- Closes the reach latch of a boat seat by turning a latch bar upward about its rod.
- Datum: the rod's axis, latch closed; "inward" is toward the seat plate.
- Rod: 6 mm. The bar's eye leaves a gap 15 mm long round it for this part.
- Seat plate: a flat side face 6 mm inward, from 1 to 23 mm above the axis, free to push against.
- Latch bar: its flange has a flat underside 2.5 mm below the axis, available from 11 to 21.5 mm inward beside the rod's gap.
- Motion: the flange swings down 17° to open.
- Torque: at least 0.5 N m closed, at most 2 N m open.
- Salt spray, years of hand use.
- 12,000 a year.

The rod is already there as a guide, so a torsion spring round it needs no housing. It is coiled from 2.4 mm stainless 301 spring wire.

Four turns at a mean diameter of 9.6 mm give about 41 N mm per degree. Fitted with 16° of wind-up, the spring closes the latch with 0.66 N m; at 17° more it gives 1.36 N m. The nominal bending stress is then about 1,000 MPa, or 1,230 MPa at the inside of the coil, against a tensile strength of roughly 1,600 MPa.

The coil is left-hand, so opening the latch winds it tighter. Its 7.2 mm bore leaves room for that round the rod. At a pitch of 2.8 mm the coils take 13.5 mm of the 15 mm gap.

One leg rises flat against the plate's side and ends in a loop. The other drops, bends inward at 3 mm radius and lies under the flange, ending 19.8 mm from the axis.

The model shows the spring in its free shape, as it is coiled. The toe is turned 16° upward about the rod's axis, so that the free legs stand at 74°. Coiled with its legs at the 90° of the closed latch, the spring would have no wind-up and give no torque there, against the 0.5 N m needed. Bringing the toe down under the flange completes the fourth turn and winds the spring up by those 16°.

The model, in build123d:

```python
"""Latch spring, drawn in its free shape, with its toe higher than when fitted. A looped leg up the plate's side, left-hand coils round the rod, and a toe under the latch bar."""

from build123d import *

ROD_OUT = 6
ROD_DROP = 1
SPRING_WIRE = 2.4
SPRING_TURNS = 4
SPRING_PITCH = 2.8
LOOP_H = 12
LOOP_R = 3
LOOP_TURN = 210
LOOP_TAIL = 5
BAR_T = 3.5
TOE_R = 3
TOE_L = 12
PRELOAD = 16  # degrees of wind-up with the latch closed; 0 draws the spring as fitted
SPRING_R = ROD_OUT - SPRING_WIRE / 2

end, drop = (SPRING_TURNS - PRELOAD / 360) * SPRING_PITCH, BAR_T - ROD_DROP + SPRING_WIRE / 2
with BuildPart() as spring:
    with BuildLine(Plane.XZ.offset(-SPRING_R)) as loop:
        Line((0, 0), (0, LOOP_H))
        eye = JernArc((0, LOOP_H), (0, 1), LOOP_R, -LOOP_TURN)
        Line(eye @ 1, eye @ 1 + (eye % 1) * LOOP_TAIL)
    with BuildLine() as coils:
        add(Edge.make_helix(SPRING_PITCH, end, SPRING_R, lefthand=True).moved(Plane.YZ.location))
    with BuildLine(Plane(Rot(PRELOAD, 0, 0) * Plane.YZ.offset(end).location)) as toe:
        FilletPolyline((SPRING_R, 0), (SPRING_R, -drop), (SPRING_R + TOE_R + TOE_L, -drop), radius=TOE_R)
    with Locations((0, SPRING_R, 0), Rot(PRELOAD, 0, 0) * Pos(end, SPRING_R, 0)):  # a ball joins each leg to the coils, which it meets at a slight angle
        Sphere(SPRING_WIRE / 2 + 0.03)
    for path, turn, start, way in ((loop, 0, 0, (0, 0, 1)), (coils, 0, 0, coils.line.edge() % 0), (toe, PRELOAD, end, (0, 0, -1))):
        with BuildSketch(Plane(Rot(turn, 0, 0) * Plane((start, SPRING_R, 0), z_dir=way).location)):
            Circle(SPRING_WIRE / 2)
        sweep(path=path.wire(), is_frenet=path is coils)

result = spring.part
```
